In each of two robot joints this shaft joins motor, gear and brake, and lets a separate cable tube, 30 mm across, pass through it. Measured from the front bearing's outer face, it carries these parts: ball bearings 45 x 58 x 7 at 0 to 7 and 47 to 54; the gear's wave generator, bore 47, at 8 to 19; a lip seal for 45 mm at 55 to 59; the rotor, bore 44, at 62.5 to 87.5; and a clutch pack, bore 42, at 110 to 119. Some of the pack's plates must turn with the shaft, and its spring pushes outward with 325 N. An encoder ring, bore 42, rests on the shaft's end at 125.6. Motor torque peaks at 4 N m and speed at 2500 rpm, in gear grease up to the seal. Yearly need: 1200.

At 4 N m the thinnest wall sees about 1 MPa of shear, so seats and wear decide here. At 2500 rpm the seal's lip rubs at π x 0.045 x 2500 / 60 = 5.9 m/s. That calls for a hard, ground track, and 42CrMo4 can be induction hardened just there. The shaft is turned from tube, since most of its middle is empty.

The bore is 36 mm and leaves 3 mm all round the cable tube. Diameters step down from a 49 mm middle section toward both ends, so each part slides on from its own side and the bearings stop against a shoulder. The bearing seats are 0.01 mm over size for a tight fit.

At the clutch two milled flats, 0.7 mm deep, drive the plates. A groove takes a circlip that holds the spring's 325 N. Under it 1.75 mm of wall remains.

The model, in FreeCAD:

```python
"""Large input shaft. z runs from the front bearing toward the encoder ring; the front bearing's outer face, from which the brief measures, is at z = -93."""

import FreeCAD as App
import Part
from FreeCAD import Vector

PLAY = 0.02  # a side, on pilots and glued seats
TUBE_TIGHT = 0.022
SNUG = 0.005
LEAD_IN = 0.5
CIRCLIPS = {22: (21, 1.2), 32: (30.3, 1.5), 42: (39.5, 1.75)}  # DIN 471, by shaft: groove, thickness
SHEET_T = 1.5
RATCHET_Z = 5
RATCHET_T = 2
DISC_T = 0.5
SLIP_SPRING_T = 1.5
DISCS_Z = (RATCHET_Z - DISC_T, RATCHET_Z + RATCHET_T)
PLATES_Z = (0, SHEET_T + SLIP_SPRING_T, DISCS_Z[1] + DISC_T)
CIRCLIP_Z, FLAT_DEPTH = PLATES_Z[2] + SHEET_T, 0.7  # two flats on the shaft drive the preload plates
ENCODER_T = 5
ENCODER_LIP = 1
ENCODER_GAP = {1.28: 1.4, 1.5: 1.5}  # from a ring to the board, by the width of its poles
BEARING_W = 7

# The large size of joint. z runs along its axis toward the cap, from the axis of the neck, which is x.
start = -80  # the housing's end at the seam
screw = 5
gear_w = 42
spline_t = 11
plate_t = 5.5
journal = 22.5
shaft_bore = 18
winding = 7
shelf = 17
track = (64, 1.28)  # the encoder rings' master track: pole pairs, width of a pole
standoffs = (18, 15, 35)

spline_z = start + screw - spline_t
gear_top = spline_z + gear_w
floor = gear_top + plate_t  # of the gear's bore
rear_bearing_z = floor - 0.5 - BEARING_W
stack_z = floor + 1 + winding
rotor_seat, shaft_end = journal - 0.5, journal - 1.5
encoder_board_z = shelf + standoffs[0]
motor_ring_z = encoder_board_z - ENCODER_GAP[track[1]] - ENCODER_T
circlip_r, circlip_t = CIRCLIPS[2 * shaft_end][0] / 2, CIRCLIPS[2 * shaft_end][1]


def chamfered(corners):
    """A closed outline; a corner (r, z, c) is broken by c."""
    points = []
    for before, here, after in zip(corners[-1:] + corners, corners, corners[1:] + corners[:1]):
        corner = Vector(here[0], 0, here[1])
        if len(here) > 2:
            for other in (before, after):
                direction = (Vector(other[0], 0, other[1]) - corner).normalize()
                points.append(corner + direction * here[2])
        else:
            points.append(corner)
    return points + points[:1]


def section(corners):
    """Half section of a round piece, to be revolved about z."""
    return Part.Face(Part.makePolygon(chamfered(corners)))


def input_shaft_profile():
    low, top, j = spline_z - BEARING_W + 0.2, motor_ring_z + ENCODER_T - ENCODER_LIP, journal + SNUG
    cam, collar = journal + 1 + TUBE_TIGHT, spline_z + spline_t + 1
    return [(shaft_bore, low, 0.3), (j, low, LEAD_IN), (j, spline_z), (cam, spline_z, 0.3), (cam, collar), (journal + 2, collar), (journal + 2, rear_bearing_z), (j, rear_bearing_z),
            (j, stack_z, 0.2), (rotor_seat - PLAY, stack_z), (rotor_seat - PLAY, shelf, 0.2), (shaft_end - PLAY, shelf), (shaft_end - PLAY, top, 0.3), (shaft_bore, top, 0.3)]


def make_input_shaft():
    """The track of the seal's lip is induction hardened, and plunge ground."""
    shaft = section(input_shaft_profile()).revolve(Vector(0, 0, 0), Vector(0, 0, 1), 360)

    groove_base = Vector(0, 0, shelf + CIRCLIP_Z)
    groove = Part.makeCylinder(journal, circlip_t + 0.1, groove_base)
    groove = groove.cut(Part.makeCylinder(circlip_r, circlip_t + 0.1, groove_base))
    shaft = shaft.cut(groove)  # DIN 471 groove

    flat = Part.makeBox(2, journal, 20, Vector(shaft_end - FLAT_DEPTH, -journal / 2, shelf))
    for turn in (0, 180):
        shaft = shaft.cut(flat.rotated(Vector(0, 0, 0), Vector(0, 0, 1), turn))
    return shaft.removeSplitter()


result = make_input_shaft()
Part.show(result)
```
